Needed: the fixed beam of a horizontal axis that carries a cup past the dispensers of an ice cream machine. Dirt, syrup and wash water are about.

Datum: u from the motor's end, v from the middle, heights from the rail's seat, mm.
- It bolts to a 2 mm steel wall with M5 nuts at u = 60, 280 and 490, v = ±21.5.
- Guide rail 15 wide, from u = 18 to 594, M3 screws every 80 from u = 26 to 586.
- End blocks, 16 long and 52 wide, with outer faces at u = 0 and 612, each held by two M5 screws at v = ±21.5.
- A slider 50 wide runs between them. An M8 x 1 switch must see its side at u = 551, height 32, on the +v side.
- Drive thrust peaks at 250 N. A customer pressing on the cup twists the beam with 18 N m.
- 1,200 a year; a second, shorter axis could use the same section.

Everything sits along one line, and two axes can share the section, so an extrusion die pays. The beam is a 6063 channel, 62 x 54 mm, sawn to 612 mm, drilled and tapped in a jig, and anodised against the wash water.

The floor is 8 mm thick because it carries the threads: the end blocks' M5 x 55 screws pass through 49 mm of block and grip 6 mm, or 1.2 diameters, which is ample for 250 N of thrust, and M3 gets more for the rail. Under 18 N m, one pair of wall screws 43 mm apart would see 18 / 0.043 = 420 N, which M5 bears easily.

The walls are 4 mm. They stand 54 mm apart inside, leaving 2 mm on each side of the slider, and they shield it from above and below. The M8 x 1 switch screws straight into one wall, so it needs no bracket.

The six mounting holes are 5.5 mm. Their screw heads lie inside the channel, beside the rail.

The part in FreeCAD (millimetres):

```python
"""Traverse beam. X is u and Y is v; Z starts at the face on the wall, 8 below the rail's seat."""

import FreeCAD as App
import Part
from FreeCAD import Vector

UP = Vector(0, 0, 1)
BACK = Vector(0, 1, 0)
CLEAR = {3: 3.4, 4: 4.5, 5: 5.5, 6: 6.6, 8: 9}
SENSOR_D = 8


def grid(a, b, x=0, y=0):
    """The four corners of an a x b pattern about x, y."""
    return [(x + i * a / 2, y + j * b / 2) for i, j in ((-1, -1), (1, -1), (1, 1), (-1, 1))]


BEAM_W = 62
BEAM_H = 54
BEAM_FLOOR = 8
BEAM_WALL = 4
BOLT_V = 21.5
RAIL_PITCH = 80
BLOCK_L = 16
SLIDER_L = 60
BUFFER_L = 10
HOME_W = 40
END_ROOM = BLOCK_L + BUFFER_L + SLIDER_L / 2
TRAVERSE = (-5, 495)
TRAVERSE_L = TRAVERSE[1] - TRAVERSE[0] + 2 * END_ROOM
TRAVERSE_U = END_ROOM + TRAVERSE[1]
TRAVERSE_FEET = (60, 280, 490)


def holes(z, points, d, depth):
    """Holes that go down from height z."""
    return [Part.makeCylinder(d / 2, depth, Vector(x, y, z), -UP) for x, y in points]


TRAVERSE_HOLES = [(u, s * BOLT_V) for u in TRAVERSE_FEET for s in (-1, 1)]
BEAM_SECTION = [(-BEAM_W / 2, 0), (BEAM_W / 2, 0), (BEAM_W / 2, BEAM_H), (BEAM_W / 2 - BEAM_WALL, BEAM_H), (BEAM_W / 2 - BEAM_WALL, BEAM_FLOOR),
                (BEAM_WALL - BEAM_W / 2, BEAM_FLOOR), (BEAM_WALL - BEAM_W / 2, BEAM_H), (-BEAM_W / 2, BEAM_H)]


def rail_holes(length):
    count = int((length - 2 * BLOCK_L - 20) // RAIL_PITCH) + 1
    return [(length / 2 + (k - (count - 1) / 2) * RAIL_PITCH, 0) for k in range(count)]


def block_holes(length):
    return grid(length - BLOCK_L, 2 * BOLT_V, length / 2)


length = TRAVERSE_L
home = TRAVERSE_U
side = BACK
feet = TRAVERSE_HOLES
foot_d = CLEAR[5]

section = [Vector(0, y, z) for y, z in BEAM_SECTION]
piece = Part.Face(Part.makePolygon(section + section[:1])).extrude(Vector(length, 0, 0))

cutters = holes(BEAM_FLOOR, rail_holes(length), 3, BEAM_FLOOR)
cutters += holes(BEAM_FLOOR, block_holes(length), 5, BEAM_FLOOR)
cutters += holes(BEAM_FLOOR, feet, foot_d, BEAM_FLOOR)
cutters.append(Part.makeCylinder(SENSOR_D / 2, BEAM_WALL, Vector(home, side.y * BEAM_W / 2, HOME_W), -side))

result = piece.cut(cutters)
Part.show(result)
```
